In a hot-wire vacuum gauge both electrical pins enter from the top, so something must carry the filament's lower end and its current of up to 80 mA back to the earthed pin. Taking heights from the flange's sealing face, that Kovar pin is 0.8 mm thick, 2 mm off the axis, and ends at 30 mm; the filament runs parallel to the axis from 30 down to 8 mm, 1.5 mm off it on the opposite side, and its end tab is formed to a 0.8 mm round. The cell's bore is 6 mm and a filter's top lies at 5.8 mm. All of it works in vacuum beside a wire at up to 145 °C, where glue and solder are barred. The yearly need is 2,000.

One bent wire does the whole job. It is Kovar, like the pin, so the two weld as equals, and 0.8 mm thick to suit the filament's tab.

The wire laps the pin's inner side for 3 mm, which gives length for resistance welds. On that side it stands 1.2 mm off the axis: 1.4 mm clear of the wall and 2.2 mm from a 0.2 mm filament. It drops 25.4 mm and turns once, through 90°, under the filament.

The turn has an inside radius of 0.8 mm, one wire diameter, which a wire bender forms without cracking it. The foot ends 0.3 mm beyond the filament's line, so the tab sits on straight wire, and its tip still clears the wall by nearly 1.2 mm. Below the foot, 1.4 mm remain to the filter.

The model, in CadQuery:

```python
"""Long support. The origin is the centre of the wire's top end, 33 mm above the flange's sealing face; the cell's axis is at x = 1.2."""

import cadquery as cq

PIN_D = 0.8
PIN_L = 9
PIN_TOP = 39
SUPPORT_TOP, PIN_BEND, PIN_LEG = 33, 1.2, 1.8
FILAMENT_L = 22
FILAMENT_Z = PIN_TOP - PIN_L - FILAMENT_L
LONG_DROP = SUPPORT_TOP - FILAMENT_Z + PIN_D / 2

path = (
    cq.Workplane("XZ")
    .moveTo(0, 0)
    .lineTo(0, -LONG_DROP + PIN_BEND)
    .tangentArcPoint((PIN_BEND, -PIN_BEND))
    .lineTo(PIN_BEND + PIN_LEG, -LONG_DROP)
)
support = cq.Workplane("XY").circle(PIN_D / 2).sweep(path)

result = support
```
